Each of two linear drives in an animatronic neck stands in a holder that swivels on the base and lets the drive lean. Datum: the swivel axis, in the holder's underside; y points backward, away from the lean.

- Swivel: a bearing ring of 8.3 mm outside diameter is clamped against the underside by an M5 screw from below, whose thread ends at z = 4.
- Drive: its eye, 4.5 mm in radius and 11.2 mm wide over its bushes, hangs on a 3 mm pin along x at y = 3, z = 10.4.
- The drive's case is 17.5 mm wide. Its flat underside lies 5 mm above the pin and reaches 8.5 mm forward of it. It leans forward 10° to 22°.
- Load: 50 N along the drive, either way.
- Dry indoor use, in view. 200 a year.

A U folded from 1.21 mm steel gives two cheeks and a floor in one piece, and 200 a year do not repay a stamping tool. It is laser-cut and folded, with the pin holes reamed in line afterwards so that fold errors do not tilt the pin. DC01 folds cleanly; nickel plating keeps it from rusting.

The U is 14 mm wide outside and 11.58 mm inside, which leaves 0.38 mm beside the eye. The cheeks are round over the pin at 3.5 mm radius and slope down to the front at about 27°. The case leans at most 22°, so it never touches them; cheeks of full height at the front would foul it.

The sheet is too thin for an M5 thread, so the floor has a 6.4 mm hole for a clinch nut. The nut's top lies 2.7 mm below the eye. At 25 N a cheek, the pin presses on its hole with only 7 MPa. Each cheek also has a spare 2.8 mm hole.

CAD program (build123d, mm):

```python
"""Bracket. Origin on the swivel axis, in the underside."""

from math import asin, atan2, degrees
from build123d import *

CLINCH_HOLE = 6.4
SHEET_T, BEND_R = 1.21, 0.8
BRACKET_W, BRACKET_FRONT, CHEEK_FRONT_H, CHEEK_FRONT_R, CHEEK_R = 14, -9.5, 8.8, 2, 3.5
PIN_Y = 3
PIN_Z = 10.4
PIN_D = 3
SPARE_HOLE, SPARE_HOLE_D = (-5.3, 5.8), 2.8


def cheek_outline():
    """Seen along the pin: high at the rear, sloping down to the front."""
    rear, front = Vector(PIN_Y, PIN_Z), Vector(BRACKET_FRONT + CHEEK_FRONT_R, CHEEK_FRONT_H - CHEEK_FRONT_R)
    slope = degrees(atan2((rear - front).Y, (rear - front).X) + asin((CHEEK_R - CHEEK_FRONT_R) / (rear - front).length))
    with BuildSketch() as sketch:
        with BuildLine():
            crown = CenterArc(rear, CHEEK_R, 0, 90 + slope)
            corner = CenterArc(front, CHEEK_FRONT_R, 90 + slope, 90 - slope)
            Line(crown @ 1, corner @ 0)
            Polyline(corner @ 1, (BRACKET_FRONT, 0), (PIN_Y + CHEEK_R, 0), crown @ 0)
        make_face()
    return sketch.sketch


with BuildPart() as bracket:
    with BuildSketch(Plane.XZ):
        RectangleRounded(BRACKET_W, 4 * PIN_Z, BEND_R + SHEET_T, align=(Align.CENTER, Align.MIN))
        offset(amount=-SHEET_T, mode=Mode.SUBTRACT)
    extrude(amount=BRACKET_W, both=True)
    extrude(Plane.YZ * cheek_outline(), BRACKET_W, both=True, mode=Mode.INTERSECT)
    with BuildSketch(Plane.YZ):
        with Locations((PIN_Y, PIN_Z)):
            Circle(PIN_D / 2)
        with Locations(SPARE_HOLE):
            Circle(SPARE_HOLE_D / 2)
    extrude(amount=BRACKET_W, both=True, mode=Mode.SUBTRACT)
    Hole(CLINCH_HOLE / 2)

result = bracket.part
```
